Two feet hold a parked surgical stand, and each needs a stem between its rubber pad and the steel beam that presses it down. Taking the pad's top as datum, the beam's lower edge lies 30 mm up and its upper edge 54 mm up. The beam is 12 mm thick and has an 8 mm cross hole at 42 mm. The pad is 34 mm across, with an M8 stud 20 mm long. The foot bears 600 N downward and up to 400 N sideways at the floor, 30 mm below the datum, on floors that are washed daily. With two in each stand, 60 are made a year.

The stem passes pressure from beam to pad, so the beam should rest on solid metal and not hang on its pin. I saw 54 mm from 34 mm aluminium bar, the same diameter as the pad, and leave the outside as it is.

A slot 12.4 mm wide is milled from the top down to 30 mm. The beam's edge sits on its floor, where 600 N over about 12 × 28 mm is only 1.8 MPa. The 8 mm pin keeps the foot on when the brake is lifted, and takes the push along the beam, where the slot is open. There 400 N at the floor, 72 mm below the pin, turn the stem with 28.8 N m against the end of the beam's flat edge, at worst 11 mm off centre. That puts about 2 kN on the pin, or 20 MPa in its two shear planes, which a steel dowel bears easily.

The slot leaves prongs 10.8 mm thick, which hold the stem upright against a push across the beam. The 30 mm below it take the M8 thread, 22 mm deep for the 20 mm stud, with its drill ending 5 mm short of the slot.

The model, in OpenSCAD:

```openscad
// Foot stem.

$fn = 96;
eps = 0.01;

PITCH = 1.25;  // M8
TAP_DRILL = 6.8;  // M8
STEM_D = 34;
STEM_SEAT_Z = 60;
FLOOR_PAD_H = 30;  // a buffer 35 high, as 600 N squeeze it: the two feet hold 800 N of push, or 200 N m about the swivel
FLOOR_PAD_STUD = 20;
BRAKE_BEAM_T = 12;
BRAKE_BEAM_Z = [37, 84];
GUIDE_PIN = [8, 45];

// A hole down from z = 0.
module drill(d, depth) {
    translate([0, 0, -depth])
        cylinder(d = d, h = depth + eps);
}

// A blind thread, with the tap drill running on beyond it.
module tap(m, depth) {
    drill(m, depth);
    drill(TAP_DRILL, depth + ceil(2 * PITCH));
}

module stem() {
    difference() {
        cylinder(d = STEM_D, h = BRAKE_BEAM_Z[1] - FLOOR_PAD_H);

        // slot for the brake beam
        translate([-(BRAKE_BEAM_T + 0.4) / 2, -STEM_D / 2 - eps, STEM_SEAT_Z - FLOOR_PAD_H])
            cube([BRAKE_BEAM_T + 0.4, STEM_D + 2 * eps, STEM_D]);

        // guide pin, across both cheeks
        translate([STEM_D / 2, 0, (STEM_SEAT_Z + BRAKE_BEAM_Z[1]) / 2 - FLOOR_PAD_H])
            rotate([0, 90, 0])
                drill(GUIDE_PIN[0], STEM_D + eps);

        // stud of the floor pad, from below
        rotate([180, 0, 0])
            tap(8, FLOOR_PAD_STUD + 2);
    }
}

stem();
```
